In a diaphragm pump that runs at 1,300 rpm, the motor's shaft has to move a rod to and fro by 5 mm, against a pull of up to 158 N each turn. The part that does this carries a 6003 ball bearing (17 × 35 × 10 mm), whose mid-plane is the datum, and sits on a 10 mm shaft with a flat 4 mm from the shaft's axis, facing the side to which the bearing is offset. A counterweight on the same shaft rests against it 15 mm above the datum, the rod leaves a 32 mm opening round the bearing's axis on that side, the motor gives up to 0.6 N m, nothing may work loose in years of starts under load, and 2,000 are made a year.

A stroke of 5 mm needs a throw of 2.5 mm, so the shaft's bore lies 2.5 mm off the bearing's axis. At full pull that asks 158 × 2.5 = 395 N mm, or 0.40 N m, of the motor.

The part is turned from free-cutting steel, and the bearing seat is then ground to 17.012 mm for a light press fit. On the thin side only 1 mm of steel is left between seat and bore, which is why the clamping is done elsewhere.

That is the job of the hub next to the seat, 22 mm across and 10 mm long. Its face locates the bearing's inner ring and stays clear of the seal. On its thick side an M5 set screw finds 8.5 mm of thread and presses on the shaft's flat; the thin side would offer 3.5 mm. The screw goes in with thread locker, as the load that comes and goes each turn could otherwise work it loose. The hub also fills the distance to the counterweight. A 0.5 mm chamfer leads the bearing on.

The part in OpenSCAD (millimetres):

```openscad
// Eccentric.

$fn = 96;

SHAFT_D = 10;
THROW = 2.5;
BEARING_BORE = 17;
BEARING_W = 10;
BEARING_SEAT = BEARING_BORE + 0.012;
HUB_D = 22;
HUB_H = 10;

eps = 0.01;

seat = BEARING_SEAT / 2;
end = -BEARING_W / 2;

difference() {
    rotate_extrude()
        polygon([
            [0, end],
            [seat - 0.5, end],
            [seat, end + 0.5],
            [seat, -end],
            [HUB_D / 2, -end],
            [HUB_D / 2, HUB_H - end],
            [0, HUB_H - end]
        ]);

    translate([0, -THROW, end - eps])
        cylinder(r = SHAFT_D / 2 + 0.01, h = BEARING_W + HUB_H + 2 * eps);

    // M5 set screw on the shaft's flat
    translate([0, 0, HUB_H / 2 - end])
        rotate([-90, 0, 0])
            cylinder(r = 2.5, h = HUB_D);
}
```
